A robot's turret swings 186° each way, more than a full turn in all, so its stop pin pushes a loose sliding piece along a straight slot in the base until that meets a crush tube. The slot is 66.5 mm wide and 38 deep, and a 12 mm plate with a 46 mm wide slot covers it; from the slot's middle and floor, the tubes' ends (50 wide, 30 high, on the floor) lie 101 mm to each side, and the 50 mm pin, moving on a 268 mm radius, ends 55 above the floor and must be stopped with its centre 28 mm past the middle, under a turret 115 above the floor. The pin pushes with 29 kN at the drive's peak and 70 kN in a crash; 300 pieces a year.

The pin must be caught 28 mm past the middle, and the tube starts at 101. Less the pin's 25 mm radius, that leaves 48 mm for half the foot plus half the post. I give 33 to the foot and 15 to the post. A foot 66 mm long resists tipping, since the pin pushes high and the tube pushes back low.

The foot is 66 wide and 37.5 high, so it slides with 0.5 mm of play under the cover. The post is 44 by 30 and rises to 80, which gives the pin 25 mm of contact. Its faces are flat, so the pin pushes squarely although it moves on an arc.

In a crash, 70 kN acts about 30 mm above the post's root: 2,100 N m on 44 × 30² / 6 = 6,600 mm³ is 320 MPa. Mild steel would yield. I mill it from tempered 42CrMo4 square bar, which needs no heat treatment afterwards.

The model, in CadQuery:

```python
"""Stop dog."""

import cadquery as cq

STOP_DEPTH = 38
STOP_FOOT = (66, 66)
STOP_PLAY = 0.5
STOP_POST = (44, 30)
STOP_HEIGHT = 80

DOG_FOOT = STOP_DEPTH - STOP_PLAY

dog = (
    cq.Workplane("XY")
    .rect(*STOP_FOOT)
    .extrude(DOG_FOOT)
    .faces(">Z")
    .workplane()
    .rect(*STOP_POST)
    .extrude(STOP_HEIGHT - DOG_FOOT)
)

result = dog
```
